Two cylindrical water sensors hang beneath a flat deck in the flooded nose of an underwater vehicle. Each is held at two places, and I'd like one part for all four.

The sensor body is titanium, 50 mm in diameter, and weighs up to 0.8 kg. Its axis runs parallel to the deck, 30 mm below the underside. The deck is 15 mm thick and has countersunk M5 holes in pairs, 32 mm either side of the sensor's axis, for screws 25 mm long from above. Stay within 43 mm of the axis sideways and 50 mm below it. Sensors are taken out for calibration by sliding them along their axis, with the deck left in place. Sea water, -5 to 50 °C; eight a year.

To free the sensor without touching the deck, the holder is a slit collar with its own clamp screw. Acetal doesn't corrode against the titanium or scratch it, and at eight a year it is simply milled from plate, 20 mm thick.

The bore is 50.05 mm with about 6 mm of wall round its lower half. Above the axis the collar becomes a block 78 mm wide that reaches the deck. It takes two M5 threads 12 mm deep; the 25 mm screws use 10 mm of them.

The 3 mm slit is at the bottom, between lugs 26 mm wide overall. An M4 screw crosses them 35.5 mm below the axis, which puts 8 mm of material between its hole and the bore. One lug has a clearance hole, the other the thread. The lugs end 42 mm below the axis, inside the room given.

The part in build123d (millimetres):

```python
"""Saddle."""

from functools import cache
from build123d import *

PITCH = {2: 0.4, 2.5: 0.45, 3: 0.5, 4: 0.7, 5: 0.8, 6: 1, 8: 1.25, 10: 1.5, 12: 1.75}  # ISO 261 coarse
CLEAR = {2: 2.4, 2.5: 2.9, 3: 3.4, 4: 4.5, 5: 5.5, 6: 6.6, 8: 9}  # ISO 273 medium
RUN_OUT = 2.5  # pitches of drilled hole under a blind thread
PILOT_PLAY = 0.05  # the bore's diameter over the sensor's
R = 152.5
SENSOR_D = 50
SENSOR_DROP = 30
SADDLE_T = 20
SADDLE_W = 78
SADDLE_PITCH = 64
SADDLE_THREAD = 12
SADDLE_WALL, SADDLE_LUG_W, SADDLE_LUG_END, SADDLE_SLIT, SADDLE_SCREW_AT = 6, 26, -42, 3, -35.5
AFT = (0, 1, 0)
PORT = (1, 0, 0)
SINKING = (Align.CENTER, Align.CENTER, Align.MAX)


def facing(point, way, across=None):
    return Location(Plane(point, x_dir=across, z_dir=way))


def drilled(d, depth, above=0):
    with Locations((0, 0, above)):
        Cylinder(d / 2, depth + above, align=SINKING, mode=Mode.SUBTRACT)


def tapped(d, depth, pitch=None):
    pitch = pitch or PITCH[d]
    drilled(d, depth)
    drilled(d - pitch, depth + RUN_OUT * pitch)


def round_windows(windows):
    for middle, d in windows:
        with Locations(middle):
            Circle(d / 2, mode=Mode.SUBTRACT)


def holes(points, d):
    round_windows([(p, d) for p in points])


def cut_beyond(level, way):
    """Takes off a sketch what lies above (1) or below (-1) a height."""
    with Locations((0, level + way * R)):
        Rectangle(4 * R, 2 * R, mode=Mode.SUBTRACT)


SADDLE_HOLES = [facing((side * SADDLE_PITCH / 2, SENSOR_DROP, SADDLE_T / 2), AFT) for side in (1, -1)]
SADDLE_CLAMP = facing((SADDLE_LUG_W / 2, SADDLE_SCREW_AT, SADDLE_T / 2), PORT)


@cache
def make_saddle():
    """A slit collar that hangs under the deck. The sensor's axis is Z; +Y, here named AFT, points up to the deck."""
    with BuildPart() as saddle:
        with BuildSketch() as outline:
            Circle(SENSOR_D / 2 + SADDLE_WALL)
            cut_beyond(0, 1)
            Rectangle(SADDLE_W, SENSOR_DROP, align=(Align.CENTER, Align.MIN))
            Rectangle(SADDLE_LUG_W, -SADDLE_LUG_END, align=(Align.CENTER, Align.MAX))
            fillet(outline.vertices().filter_by(lambda v: SADDLE_LUG_END < v.Y < 1 and abs(v.X) < SADDLE_W / 2), 3.5)
            holes([(0, 0)], SENSOR_D + PILOT_PLAY)
            Rectangle(SADDLE_SLIT, -SADDLE_LUG_END, align=(Align.CENTER, Align.MAX), mode=Mode.SUBTRACT)
        extrude(amount=SADDLE_T)
        with Locations(*SADDLE_HOLES):
            tapped(5, SADDLE_THREAD)
        with Locations(SADDLE_CLAMP):
            drilled(CLEAR[4], SADDLE_LUG_W / 2)
            drilled(4, SADDLE_LUG_W)
    return saddle.part


result = make_saddle()
```
